The handlebar of an exercise bike rides on a post that slides in the frame's head tube, which leans back 18°. Datum: the centre of that tube's mouth, with the post at its lowest; lengths run along the axis.

- Top: a level plate, whose underside crosses the axis 90 mm up.
- Guide: a plastic sleeve fills the tube from the mouth to 80 mm down. Its bore is 61.0 x 32.5 mm, flat oval, longer fore and aft.
- Lock: a 10 mm pin enters from the front, 55 mm down.
- Lower end: a plastic foot with a 3.5 mm flange, secured by a 4 mm cross pin 12 mm ahead of the axis and 6 mm above the post's end. It must stay below the sleeve.
- Floor: a level plate crosses the axis 232 mm down.
- Height must adjust by at least 100 mm.
- A cord, coiled 21 mm wide, runs inside.
- Load: 400 N down, 298 mm ahead of the mouth at the lowest setting and 260 mm at the highest.
- 40,000 a year.

The sleeve's bore points to a stock flat oval of 60.3 x 31.8 mm. With a 1.9 mm wall it is 28 mm wide inside, enough for the coiled cord.

Six pin holes, 25 mm apart, run down from 55 to 180 mm. They give 125 mm along the axis, or 119 mm of height. The holes are 10.5 mm wide and go through the front wall only.

The post ends 212.5 mm down. At the lowest setting the rear corner of its foot clears the floor by about 6 mm. At the highest it is still 7.5 mm below the sleeve.

At the highest setting, the top pin hole stands 70 mm above the mouth. The post leans back, so the load lies 260 + 70 x sin 18° = 282 mm ahead of that hole. Across it the section modulus is about 3,000 mm³, so 400 x 0.282 = 113 N m makes only 38 N/mm². S355 steel leaves a wide reserve for a rider who pulls hard on the bar.

The tube is sawn square below and level on top, 18° off square, so that the plate can be welded on without a wedge. It is drilled before welding.

CAD program (OpenSCAD, mm):

```openscad
// Bar post.

$fn = 96;

INCH = 25.4;
WALL = 1.9;
POST = [2.375 * INCH, 1.25 * INCH];
LEAN = 108;      // the head tube's angle from the front
HEAD_Z = 799;    // the height of its mouth
BAR_LOCK = -55;  // below the mouth of the head tube
PIN_D = 4;
POST_FOOT_H = 3.5;
HOLE_PITCH = 25;
PIN_TIP = 10;
BAR_RAIL_Z = 891;
BAR_POST_FOOT = -216;
HEAD_T = 6.35;
FOOT_PIN = [12, 6];  // across the post: x, and height above its lower end

START = BAR_POST_FOOT + POST_FOOT_H;
TILT = LEAN - 90;
END = (BAR_RAIL_Z - HEAD_T - HEAD_Z) / cos(TILT);  // on the post's axis

module slot(length, width) {
    hull()
        for (side = [-1, 1])
            translate([side * (length - width) / 2, 0])
                circle(d = width);
}

// A flat oval tube along z
module post() {
    translate([0, 0, START])
        linear_extrude(END - START + 30)
            difference() {
                slot(POST[0], POST[1]);
                slot(POST[0] - 2 * WALL, POST[1] - 2 * WALL);
            }
}

// The upper end is sawn level under the plate
module above() {
    translate([0, 0, END])
        rotate([0, TILT, 0])
            translate([-100, -100, 0])
                cube([200, 200, 100]);
}

// Lock holes in the front edge
module lock_holes() {
    steps = [-5:0];  // the top hole, step 0, serves the lowest setting
    for (k = steps)
        translate([POST[0] / 2 - 6, 0, BAR_LOCK + k * HOLE_PITCH])
            rotate([0, 90, 0])
                cylinder(d = PIN_TIP + 0.5, h = 7);
}

// Pin hole for the foot, through both sides
module pin_hole() {
    translate([FOOT_PIN[0], 0, START + FOOT_PIN[1]])
        rotate([90, 0, 0])
            cylinder(d = PIN_D, h = 2 * POST[1], center = true);
}

difference() {
    post();
    above();
    lock_holes();
    pin_hole();
}
```
